- Collects the dry dirt of a floor cleaning robot, at least 1 litre, and is lifted out by hand to be emptied.
- Datum: the foam ring that it stands on, and its upright axis.
- Below, the fan's intake collar rises 10.5 mm above the ring; it is 49.9 mm across, narrowing to 49.5.
- Dirty air enters through the lid. It must pass a pleated filter on its way down to the collar. The filter is 82 across and 80 high, with a rubber bore of 54 that grips a pipe.
- The lid's foam ring, 132 to 141 mm across, presses on the rim 119.5 above the datum.
- Posts stand 76 mm from the axis on both sides. The head of the dirt duct comes nearer: it is hollowed round the cup at 70.5 mm from the axis, from 100.5 to 116.5 mm above the datum. A foam pad on top of it presses against the cup's side.
- Suction inside: 2.3 kPa.
- 500 a year.

I make the cup and the pipe that carries the filter as one ABS moulding, so there is no joint between them by which dirt could pass the filter.

The rim is 140 mm across, 6 mm clear of the posts but only 0.5 mm clear of the duct's head, and the 2.5 mm wall narrows by 1 degree to the foot. Beside the filter that leaves π × 66² × 117 − π × 41² × 80 = 1.2 litres. But 1 litre covers the filter, so suction at that fill is to be tested. Suction puts only 0.0023 × 67.5 / 2.5 = 0.06 MPa into the wall.

The pipe rises from the middle of the floor to 26 mm above the datum. It is 55.5 to 56.5 across, so the filter's 54 mm bore stretches over it and seals. Its own bore widens downward, from 50.4 to 51.3, because a pin from the other half of the mould forms it. That taper also leads the cup onto the collar, with about 0.7 mm of clearance all round.

CAD program (build123d, mm):

```python
"""Dust cup. z runs up from the floor under the robot; the foam ring that the cup stands on, the datum, is at CUP_Z."""

import math
from build123d import *

CUP_R = 70
CUP_Z = 350.5
CUP_TOP = 472
WALL = 2.5
CUP_RIM = CUP_TOP - 2  # the lid's gasket fills the rest


def slope(degrees):
    return math.tan(math.radians(degrees))


def run(points, closed=False):
    """Lines through points (u, v), with an arc at each that has a radius (u, v, r)."""
    corners, count = [Vector(*p[:2]) for p in points], len(points)
    stops = []
    for k, (point, here) in enumerate(zip(points, corners)):
        if len(point) < 3 or not point[2]:
            stops.append((here, None, here))
            continue
        back, on = (corners[k - 1] - here).normalized(), (corners[(k + 1) % count] - here).normalized()
        half = math.radians(back.get_angle(on)) / 2
        reach = point[2] / math.tan(half)
        stops.append((here + back * reach, here + (back + on).normalized() * (point[2] / math.sin(half) - point[2]), here + on * reach))
    edges = []
    for k, (start, middle, end) in enumerate(stops):
        if middle is not None:
            edges.append(Edge.make_three_point_arc(start, middle, end))
        if (closed or k < count - 1) and (stops[(k + 1) % count][0] - end).length > 1e-6:
            edges.append(Edge.make_line(end, stops[(k + 1) % count][0]))
    return edges


def filled(edges):
    face = Face(Wire(edges))
    return face if face.normal_at().Z > 0 else -face


def outline(points):
    """A closed sketch through points, rounded where they have a radius."""
    return filled(run(points, closed=True))


def turned(points, mode=Mode.ADD):
    """Revolves the outline (radius, z) about z."""
    revolve(Plane.XZ * outline(points), Axis.Z, mode=mode)


MOULD_DRAFT = 1


def taper(height):
    return height * slope(MOULD_DRAFT)


COLLAR_R = 25
PIPE_H = 26
STANDPIPE_R, CUP_FOOT_R = COLLAR_R + 3, CUP_R - taper(CUP_RIM - CUP_Z)
CUP_INSIDE = [(CUP_R - WALL, CUP_RIM), (CUP_FOOT_R - WALL, CUP_Z + WALL, 1.5), (STANDPIPE_R + taper(PIPE_H) / 2, CUP_Z + WALL, 0.8), (STANDPIPE_R - taper(PIPE_H) / 2, CUP_Z + PIPE_H)]

with BuildPart() as cup:
    turned([(CUP_R, CUP_RIM), *CUP_INSIDE, (COLLAR_R + 0.2, CUP_Z + PIPE_H), (COLLAR_R + 0.2 + taper(PIPE_H), CUP_Z), (CUP_FOOT_R, CUP_Z, 4)])

result = cup.part
```
